- Lid for the servo turret on one leg of a climbing robot; comes off for service.
- Turret: 42.8 mm outside, 39.6 mm inside, cut by a flat in front, 13.2 mm from its axis inside and 14.8 mm outside. Its top edge is the datum.
- Two 2.4 mm holes go through the 1.6 mm wall, at left and right, 3.6 mm below the edge, for 2 × 6 mm tapping screws.
- Wires leave through an opening in the edge, 11 mm wide and 2.6 mm deep, turned 34° from the right toward the back.
- Inside, a servo 23 mm long lies centred between the screws, its top 1.1 mm below the edge.
- The servo gives off up to about 2 W. Outdoor use, dry, up to 35 °C.
- No load beyond handling.
- Ten a year.

Warm air from the servo collects under this lid, so it is ASA. It prints face down, with rim and lugs growing upward from the plate.

The disc is 44 mm across and overhangs the turret's round wall by 0.6 mm, and the flat in front by up to 7.2 mm. It is 2 mm thick, with a 1 mm deep pocket underneath to save mass. A rim 0.8 mm deep follows the turret's inside, flat included, with 0.2 mm of play, so the lid fits only one way round. It stays above the servo and is left open at the wires.

Two lugs hang 6.4 mm down behind the side holes. They are 4.4 mm thick: a 6 mm screw spends 1.6 mm in the wall and 0.2 mm in the play, and has 4.2 mm left to grip. They end 15.2 mm from the axis, 3.7 mm clear of the servo's case.

CAD program (build123d, mm):

```python
"""Cap."""

from build123d import *

HORN_FACE = 16.7
TAP_PILOT = 1.6
LEG_Y = -2.5
FRAME_W = 68
TURRET_R, TURRET_Z, TURRET_WALL = 21.4, 73.6, 1.6
FLAT_Y = FRAME_W / 2 + LEG_Y - HORN_FACE
PAD_T = 1.6
NOTCH_W = 11
NOTCH_ANGLE = {-1: 34, 1: 3}  # wire notch, turned toward the back: from the right on the left leg (-1), which this lid fits, and from the left on the right leg (1)
CAP_SCREW_Z = 70
CAP_SCREW_ANGLES = {-1: (180, 0), 1: (0, 65)}
CAP_R, CAP_T, CAP_RIM, CAP_RIM_H, CAP_PLAY = 22, 2, 1.2, 0.8, 0.2
CAP_LUG_W, CAP_LUG_T, CAP_LUG_H = 6, 4.6, 6.4
CAP_POCKET_D = 29
CAP_POCKET = 1
BASE = (Align.CENTER, Align.CENTER, Align.MIN)


def notch_heading(side):
    return 90 + side * (90 - NOTCH_ANGLE[side])


def cap_screws(side):
    """The seats of a cap's two screws, on the outside of the turret."""
    return [Rot(0, 0, angle) * Pos(TURRET_R, 0, CAP_SCREW_Z) * Rot(0, 90, 0) for angle in CAP_SCREW_ANGLES[side]]


def turret_outline(play):
    """The turret's inside seen from above, less play."""
    with BuildSketch() as outline:
        Circle(TURRET_R - TURRET_WALL - play)
        with Locations((0, PAD_T - FLAT_Y + play)):
            Rectangle(2 * TURRET_R, TURRET_R, align=(Align.CENTER, Align.MAX), mode=Mode.SUBTRACT)
    return outline.sketch


def cap_rim(side):
    """The rim that centres a cap in its turret, open at the wire notch."""
    with BuildSketch() as rim:
        add(turret_outline(CAP_PLAY))
        add(turret_outline(CAP_PLAY + CAP_RIM), mode=Mode.SUBTRACT)
        with PolarLocations(TURRET_R - TURRET_WALL, 1, notch_heading(side)):
            Rectangle(8, NOTCH_W, mode=Mode.SUBTRACT)
    return rim.sketch


side = -1
radius = CAP_R
thickness = CAP_T
pocket = CAP_POCKET

with BuildPart() as part:
    Cylinder(radius, thickness, align=BASE)
    chamfer(part.edges().group_by(Axis.Z)[-1], 0.3)
    extrude(cap_rim(side), CAP_RIM_H, dir=(0, 0, -1))
    with BuildSketch():
        Circle(CAP_POCKET_D / 2)
        add(turret_outline(CAP_PLAY + CAP_RIM), mode=Mode.INTERSECT)
    extrude(amount=pocket, mode=Mode.SUBTRACT)

    # Screw lugs
    with BuildSketch():
        with Locations(*[Rot(0, 0, angle) for angle in CAP_SCREW_ANGLES[side]]):
            Rectangle(TURRET_R, CAP_LUG_W, align=(Align.MIN, Align.CENTER))
        Circle(TURRET_R - TURRET_WALL - CAP_PLAY, mode=Mode.INTERSECT)
        Circle(TURRET_R - TURRET_WALL - CAP_LUG_T, mode=Mode.SUBTRACT)
    extrude(amount=-CAP_LUG_H)
    chamfer(part.edges().group_by(Axis.Z)[0], 0.5)
    with Locations((0, 0, -TURRET_Z)), Locations(*cap_screws(side)):
        Hole(TAP_PILOT / 2, TURRET_WALL + CAP_LUG_T + 1)

result = part.part
```
